A PTFE bellows in our chemical pump has to be held down in the PTFE pump body by a ring made of two halves. With two bellows a pump, that is 2,400 halves a year.

Take the step in the body as zero. It lies 12.25 mm deep in a 208 mm counterbore. The bellows' flange, 151.7 mm across, stands 0.15 mm above it and must be squeezed flush. Above the flange come a 123 mm neck and, from 6.9 mm up, folds 160 mm across.

A plastic case presses from above with 28 kN. Its spigot is 7 mm long, 164 mm inside and 207.7 outside. The case must stay 0.25 mm clear of the body's face, so that all the force goes through the ring.

Four 12 mm rods, set by steel plates, slide through on a 184 mm circle. When hot, the counterbore grows 0.4 mm further outward than they do. On one side of the pump the ring also keeps their 21.9 mm bearings in the body. It works in air at 0 to 60 °C.

The spigot has to clear the 160 mm folds, so it ends 6 mm outside the flange. The ring must carry force inward, and that takes a stiff material: stainless 304. The outline and holes are laser cut.

Thickness sets the gap at the case: 12.25 + 0.25 - 7 = 5.5 mm. Both sides are faced to hold it.

The 124 mm bore leaves 0.5 mm round the neck. A whole ring of that bore could pass neither folds nor flange, hence the halves, with 0.4 mm between them.

Outside, 207.4 mm leaves 0.6 mm in the counterbore. By 0 °C the PTFE shrinks 208 × 103 × 10⁻⁶ × 20 = 0.4 mm more than the steel, which still leaves the ring free. PTFE also shrinks by a step near 19 °C, so the fit has to be tested cold.

Each half has two 14 mm holes, 45° from the split. They leave a rod 1 mm all round, for 0.3 mm of play and 0.4 mm of heat growth, yet cover the bearing's edge by about 4 mm.

CAD program (build123d, mm):

```python
"""Base ring half."""

from build123d import *

SPIGOT_D = 208
PLAY = 0.3
BASE_RING_T = 5.5
RING_BORE = 124
RING_SPLIT = 0.4
RING_PASS = 14
BASE_RING_D = SPIGOT_D - 2 * PLAY
ROD_CIRCLE = 184
RODS = 4
ROD_ANGLE = 45


def turned(*points, mode=Mode.ADD):
    """Revolves an outline of (diameter, z) points."""
    with BuildSketch(Plane.XZ) as section:
        Polygon(*[(d / 2, z) for d, z in points], align=None)
    revolve(section.sketch, Axis.Z, mode=mode)


def ring(bore, d, z0, z1, mode=Mode.ADD):
    turned((bore, z0), (d, z0), (d, z1), (bore, z1), mode=mode)


def rod_places():
    return PolarLocations(ROD_CIRCLE / 2, RODS, ROD_ANGLE)


with BuildPart() as half:
    ring(RING_BORE, BASE_RING_D, 0, BASE_RING_T)
    split(bisect_by=Plane.XZ.offset(-RING_SPLIT / 2), keep=Keep.BOTTOM)
    with rod_places():
        Hole(RING_PASS / 2)

result = half.part
```
